Two of these bars, 12 mm apart, form the moving knife of an outdoor isolator and share 630 A, or 50 kA at a fault's peak. Measured along the bar from the hinge axis, an 8 mm bolt passes at 0 and another at 330 mm, an 8 mm push-rod pin at 110 and a distance stay with 4.9 mm ends at 220; between the bars the rod's eye and the stay's 14 mm thick shoulder, both 11.6 mm wide, keep them apart there; the bar bears on a 12 mm thick hinge tongue that reaches 14 mm from the axis, and on a jaw of the same thickness, 18 mm wide and centred at 348, while spring stacks 16 mm across press it inwards at both bolts with 300 N. The knife swings edgewise onto the jaw, whose own bevel is 3.5 mm a side, and must find it from 6 mm off line; 3,600 bars a year work in polluted air from -40 to +40 °C.

Current sets the section. Two bars of 5 x 30 mm carry 630/300 = 2.1 A/mm², and 2.9 A/mm² beside the 8 mm holes.

A fault sets the stiffness. With 25 kA in each bar and 17 mm between their centres, they attract each other with 7.4 kN/m. Over the 110 mm between supports that gives 7.4 x 110²/8 = 11 N m, or about 90 MPa in a flat bar. Two pressed ribs, 2 mm high, make these spans a third stiffer, but not stronger: their crowns lie 4 mm from the neutral axis and see about 106 MPa. Over the stay its 5 mm hole pierces a crown and leaves a section modulus of 70 mm³, so the stress there reaches up to 11,200/70 = 160 MPa, which half-hard copper, yielding at 180 MPa or more, still bears. The nearer one ends 16 mm from the hinge axis, so that the contact face stays flat on the tongue.

Both long edges are bevelled by 3 mm on the contact side, for 42 mm from the tip. With the jaw's 3.5 mm this covers the 6 mm of misalignment. As the bar is symmetrical about its centreline, one piece serves left and right.

Half-hard copper ETP sheet is punched and ribbed on a turret press, which needs only small tools. Holes and bevels are then machined, and thick silver takes the wiping.

CAD program (CadQuery, mm):

```python
"""Knife bar."""

import cadquery as cq

SIDES = (-1, 1)
EDGE_BREAK = 0.2  # brushed onto the cut edges of pieces too long for the tumbler
KNIFE_H = 30
KNIFE_T = 5
KNIFE_LEAD, KNIFE_LEAD_L = 3, 42  # with the jaw's bevel the knife finds its way from 6 to either side
KNIFE_HINGE_UP, KNIFE_ROD_UP, KNIFE_BOLT_UP, KNIFE_TIP_UP = 380, 270, 50, 4
KNIFE_BOLT_X, KNIFE_PIN_X, KNIFE_TIP_X = (up - KNIFE_HINGE_UP for up in (KNIFE_BOLT_UP, KNIFE_ROD_UP, KNIFE_TIP_UP))  # along a bar, from its hinge
KNIFE_STAY_X = (KNIFE_PIN_X + KNIFE_BOLT_X) / 2
KNIFE_STAY_PIN = 5
KNIFE_BOLT_HOLE = 8.1
KNIFE_HOLES, KNIFE_ENDS = {0: KNIFE_BOLT_HOLE, KNIFE_PIN_X: 8, KNIFE_STAY_X: KNIFE_STAY_PIN, KNIFE_BOLT_X: KNIFE_BOLT_HOLE}, {KNIFE_TIP_X: 3, KNIFE_H / 2: 10}  # diameters, and the corners' radii
KNIFE_RIBS, RIB_W, RIB_H = [(KNIFE_BOLT_X + 24, KNIFE_PIN_X - 18), (KNIFE_PIN_X + 18, -18)], 6, 2


def rib(start, end, z):
    """A pressed rib on the face z: its flat top runs from start to end, and its walls lean 45 degrees."""
    return (
        cq.Workplane("XY", origin=((start + end) / 2, 0, z))
        .slot2D(end - start + 2 * RIB_H, RIB_W + 2 * RIB_H)
        .workplane(offset=RIB_H)
        .slot2D(end - start, RIB_W)
        .loft(ruled=True)
    )


def knife_bar():
    """From the hinge along -x, with the contact face on z = 0; two ribs stiffen it against the pull of a fault current, and bevels lead its tip onto the jaw."""
    (tip, tip_r), (heel, heel_r) = KNIFE_ENDS.items()
    cone = KNIFE_LEAD + 1
    lead_end = tip + KNIFE_LEAD_L

    knife = (
        cq.Workplane("XY")
        .box(heel - tip, KNIFE_H, KNIFE_T, centered=(False, True, False))
        .translate((tip, 0, 0))
        .edges("|Z and <X")
        .fillet(tip_r)
        .edges("|Z and >X")
        .fillet(heel_r)
    )

    for y in (s * (KNIFE_H / 2 + 1) for s in SIDES):  # each bevel runs out in the cutter's cone
        bevel = (
            cq.Workplane("YZ", origin=(tip, 0, 0))
            .polyline([(y - cone, 0), (y + cone, 0), (y, cone)])
            .close()
            .extrude(KNIFE_LEAD_L)
        )
        runout = (
            cq.Workplane("XZ", origin=(lead_end, y, 0))
            .polyline([(0, 0), (cone, 0), (0, cone)])
            .close()
            .revolve(360, (0, 0, 0), (0, 1, 0))
        )
        knife = knife.cut(bevel).cut(runout)

    # the outline's edges are broken, the bevels' are not
    top = knife.edges(">Z").vals()
    bottom = [
        e
        for e in knife.edges("<Z").vals()
        if e.Center().x < tip + 0.01 or e.Center().x > lead_end + cone
    ]
    knife = knife.newObject(top + bottom).chamfer(EDGE_BREAK)

    for start, end in KNIFE_RIBS:
        knife = knife.union(rib(start, end, KNIFE_T)).cut(rib(start, end, 0))

    for x, d in KNIFE_HOLES.items():
        knife = knife.cut(
            cq.Workplane("XY", origin=(x, 0, -1)).circle(d / 2).extrude(KNIFE_T + RIB_H + 2)
        )
    return knife


result = knife_bar()
```
